The rear truss of each cart shelf has two round 10 mm rods, one above the other, 24 mm between axes and 1,157 mm long. Collars hold them at both ends. Your job is the web between them.

It must carry the truss's shear, up to 540 N near each end. Deck wires are welded across the upper rod and try to twist it, worst close to the collars, so that rod needs support as near its ends as you can manage; leave at least 1 mm to the collars.

The jig lets the rods close up by 0.6 mm in all while the truss is joined, so allow for it. The shelf is used dry and indoors. Four a cart, 20,000 a year.

One continuous wire, crimped from coil, replaces dozens of separate struts and gives an electrode a crest to press on at nearly every contact. It is S355, 5 mm thick. The flanks rise at about 19.5°, so 540 N of shear puts 540 / sin 19.5° = 1.62 kN into a flank, or 82 MPa. The rest of the strength is there for the bending that the twisted upper rod brings.

The gap between the rods is 14 mm. The wire measures 14.6 mm over its crests, 0.3 mm more a side. With the rods closing up as well, the weld at each crest can sink 0.6 mm.

There are 37 crests, 29.75 mm apart, alternately up and down, all with a centreline radius of 7.5 mm, so the former needs one tool radius. The last crest at each end touches the lower rod. From there the wire climbs again and runs flat along the upper rod, to 575 mm from the middle. That is 3 mm short of the rod's end, where the support is wanted.

The model, in CadQuery:

```python
"""Rear zigzag."""

from math import asin, atan2, hypot, sin, tan
import cadquery as cq

ROD_Z = 12
REAR_ROD_D = 10  # both rods; the deck twists the top one at the collars and draws it inward
ZIG_BEND = 1.5  # the bends' radius is in wire diameters
LONG_CRESTS = 18
REAR_ZIG_D, REAR_ZIG_PITCH = 5, 59.5  # the thickness allows for the deck wires' twist on the top rod
WELD_SET_DOWN = 0.6  # the welder sinks each deck crossing and each zigzag crest this far into its rod
SET_DOWN = WELD_SET_DOWN / 2  # the share of it that is drawn; the rest lies within the weldment's tolerance


def zigzag(crests, pitch, d, rod_d):
    """Corners, bend radius and size of a wire whose bends are set down into both rods. It ends along the top rod."""
    step, high, radius = pitch / 2, ROD_Z - (rod_d + d) / 2 + SET_DOWN, ZIG_BEND * d
    rise = 2 * (high - radius)
    slope = tan(atan2(rise, step) + asin(2 * radius / hypot(rise, step)))
    middle, tail = (crests + 0.5) * step, high - SET_DOWN
    end = [(middle + tail / slope, tail), (middle + step / 2 + 2 * d, tail)]
    peaks = [((k - crests) * step, (1 if k % 2 else -1) * slope * step / 2) for k in range(2 * crests + 1)]
    return [cq.Vector(x, z) for x, z in (*((-x, z) for x, z in reversed(end)), *peaks, *end)], radius, d


REAR_ZIGZAG = zigzag(LONG_CRESTS, REAR_ZIG_PITCH, REAR_ZIG_D, REAR_ROD_D)


def bent_wire(corners, radius, d):
    start, finish = corners[0], corners[-1]
    path = cq.Workplane("XZ").moveTo(start.x, start.y)
    for before, corner, after in zip(corners, corners[1:], corners[2:]):
        back, ahead = (before - corner).normalized(), (after - corner).normalized()
        half = back.getAngle(ahead) / 2
        bend_start = corner + back * (radius / tan(half))
        bend_middle = corner + (back + ahead).normalized() * (radius / sin(half) - radius)
        bend_end = corner + ahead * (radius / tan(half))
        path = path.lineTo(bend_start.x, bend_start.y).threePointArc(
            (bend_middle.x, bend_middle.y), (bend_end.x, bend_end.y)
        )
    path = path.lineTo(finish.x, finish.y).wire()
    return cq.Workplane("YZ", origin=(start.x, 0, start.y)).circle(d / 2).sweep(path)


result = bent_wire(*REAR_ZIGZAG)
```
